A patient bed swings on a crossed-roller ring near the floor. Something has to sit between the ring and the bed's base plate, and centre one on the other.

Heights are from the ring's top.
- Turning inner race: bore 80, outside 124, ten M5 threads on a 97 circle.
- Fixed outer race: ten screw heads on a 148 circle, 5 high. The plate sweeps over them.
- Base plate: 10 thick, 60 mm hole, ten 5.5 holes matching the inner race.
- The bed should stay as low as it can.
- Load: 3,300 N down, and up to 740 N m of tilting.
- Wet mopping. 60 a year.

The plate has to pass over screw heads 5 high, so the disc is 7 thick: 2 mm of air, and no more height than the bed needs.

It is a ring with a spigot on each side, turned from steel tube. The lower spigot is 79.94 across and enters the race's bore; the upper is 59.7 and enters the plate's hole. Both are 4 long. The spigots centre the bed, while ten screws on the 97 circle clamp plate, spacer and race together. With 740 N m the worst screw sees 4 x 740 / (10 x 0.097) = 3,050 N, which an M5 of class 8.8 bears.

The disc is 118 across, 3 inside the edge of the turning race all round, so it cannot touch the fixed one. Steel keeps the stack from settling under the screws, and zinc plating protects it from the mop.

The part in CadQuery (millimetres):

```python
"""Pivot spacer. Its spigots centre the bed's base on the inner ring."""

import cadquery as cq

CLEAR = {3: 3.4, 4: 4.5, 5: 5.5, 6: 6.6, 8: 9, 10: 11}  # ISO 273

RING_IN = 80
RING_MID = 124
INNER_BOLTS = (97, 10, 18)  # circle diameter, count, first angle
SPACER_T = 7
PIVOT_HOLE = 60

low, high, bore = RING_IN / 2 - 0.03, PIVOT_HOLE / 2 - 0.15, 22
bolt_circle, bolt_count, bolt_start = INNER_BOLTS

part = (
    cq.Workplane("XZ")
    .polyline([
        (bore, -4),
        (low - 1, -4),
        (low, -3),
        (low, 0),
        (RING_MID / 2 - 3, 0),
        (RING_MID / 2 - 3, SPACER_T),
        (high, SPACER_T),
        (high, SPACER_T + 3),
        (high - 1, SPACER_T + 4),
        (bore, SPACER_T + 4),
    ])
    .close()
    .revolve(360, (0, 0, 0), (0, 1, 0))
)

bolt_holes = (
    cq.Workplane("XY")
    .polarArray(bolt_circle / 2, bolt_start, 360, bolt_count)
    .circle(CLEAR[5] / 2)
    .extrude(SPACER_T)
)

result = part.cut(bolt_holes)
```
